Each wheel of a pipe crawler is pulled onto its axle through a piece on the outside of the hub, which also closes the hub's face. Datum: the hub's outer face and the wheel's axis.
- Hub: three M4 threads, 10 mm deep, at radius 21 mm, 120 degrees apart. Between them are three open pockets, 20 mm in diameter at the same radius, which would collect dirt.
- Axle: its end lies 0.5 mm inside the hub's face, with an M6 thread 9 mm deep. A key in the hub carries the torque.
- Tyre: surrounds the piece with a 66.4 mm bore, and ends 8 mm beyond the hub's face. Nothing may stand out further, screw heads included.
- The wheel comes off often, by one central screw.
- Sewage and scraping along pipe walls.
- 600 a year.

The piece is round and flat, so it is turned and parted from 6061 aluminium bar. Its three outer holes are drilled and countersunk in a jig.

A diameter of 66 mm covers the pockets, which reach out to radius 31 mm, and leaves 0.2 mm of air to the tyre all round. The 8 mm thickness fills the room exactly, so the wheel's face is flush.

Three countersunk M4 screws keep the disc on the hub for good. The central M6 screw then pulls disc and hub together against the axle's shoulder. As the axle ends 0.5 mm short, the screw clamps the wheel and not the disc on the axle's end.

The central seat is 11.5 mm wide and 4.5 mm deep. It sinks a button head of 3.3 mm and a 0.7 mm lock washer with 0.5 mm to spare, and leaves 3.5 mm of metal under them.

CAD program (build123d, mm):

```python
"""Hub disc."""

from math import cos, radians, sin
from typing import NamedTuple
from build123d import *

CLEAR = {1.6: 1.8, 2: 2.4, 2.5: 2.9, 3: 3.4, 4: 4.5, 5: 5.5, 6: 6.6}
SUNK_HEAD = {3: 6.72, 4: 8.96}                                       # ISO 10642
LEAD = 0.5
DOWN = (0, 0, -1)
TYRE_W = 35
HUB_W = 27
DISC_D = 66
DISC_T = TYRE_W - HUB_W
DISC_SCREW_R = 21


def place(at, way, x_dir=None):
    return Plane(origin=at, x_dir=x_dir, z_dir=way).location


def polar(r, angles):
    return [(r * cos(radians(a)), r * sin(radians(a))) for a in angles]


def section(*points):
    """The half section of a round piece, from corners (diameter, z) or (diameter, z, fillet)."""
    return rounded([(d / 2, z, sum(r)) for d, z, *r in points], Plane.XZ)


def rounded(corners, plane=Plane.XY):
    """A face through corners (u, v, radius)."""
    with BuildSketch(plane) as sketch:
        Polygon(*[c[:2] for c in corners], align=None)
        for u, v, r in corners:
            if r:
                fillet(sketch.vertices().sort_by_distance((u, v, 0))[0], r)
    return sketch.sketch


class Holes(NamedTuple):
    """Like holes. kind: drill, tap, ream, or bore (flat floor). sink: diameter of a countersink or lead-in. bore: counterbore."""
    what: str
    at: list
    way: tuple
    d: float
    depth: float
    kind: str = "drill"
    through: bool = False
    sink: float = 0
    bore: tuple = ()
    pitch: float = 0

    @property
    def core(self):
        return round(self.d - self.pitch + 0.01, 1) if self.kind == "tap" else self.d - 0.2 if self.kind == "ream" else self.d

    @property
    def drilled(self):
        return self.depth + (0 if self.through else {"tap": 1.6 * self.pitch, "ream": 0.6}.get(self.kind, 0))

    def profile(self):
        mouth = [(self.bore[0], 0), (self.bore[0], -self.bore[1]), (self.d, -self.bore[1])] if self.bore else \
            [(self.sink, 0), (self.d, (self.d - self.sink) / 2)] if self.sink else [(self.d, 0)]
        if self.through or self.kind == "bore":
            return section((0, 0), *mouth, (self.d, -self.depth), (0, -self.depth))
        pilot = [(self.core, -self.depth), (self.core, -self.drilled)] if self.drilled > self.depth else []
        return section((0, 0), *mouth, (self.d, -self.depth), *pilot, (0, -self.drilled - 0.3 * self.core))

    def seats(self, frame=Location(), lift=0.0):
        """Where the screws in these holes bear."""
        drop = self.bore[1] if self.bore else 0.1 if self.sink > self.d + 2 else 0
        return [frame * place(p, -Vector(self.way)) * Pos(0, 0, lift - drop) for p in self.at]


def sunk(what, at, way, m, depth):
    return Holes(what, at, way, CLEAR[m], depth, through=True, sink=SUNK_HEAD[m] + 0.2)


def drill(*groups):
    """Cuts the holes from the piece that is being built."""
    for holes in groups:
        tool = Solid.revolve(holes.profile().face(), 360, Axis.Z)
        add([tool.moved(place(p, -Vector(holes.way))) for p in holes.at], mode=Mode.SUBTRACT)


def on(points, z):
    return [(x, y, z) for x, y in points]


DISC_SCREW_AT = polar(DISC_SCREW_R, (0, 120, 240))
DISC_SCREWS = sunk("disc screws", on(DISC_SCREW_AT, DISC_T), DOWN, 4, DISC_T)
WHEEL_SCREW_SEAT = (11.5, 4.5)

d, depth = WHEEL_SCREW_SEAT
with BuildPart() as part:
    revolve(section((CLEAR[6], 0), (DISC_D - 2 * LEAD, 0), (DISC_D, LEAD), (DISC_D, DISC_T - LEAD), (DISC_D - 2 * LEAD, DISC_T),
                    (d, DISC_T), (d, DISC_T - depth), (CLEAR[6], DISC_T - depth)), Axis.Z)
    drill(DISC_SCREWS)

result = part.part
```
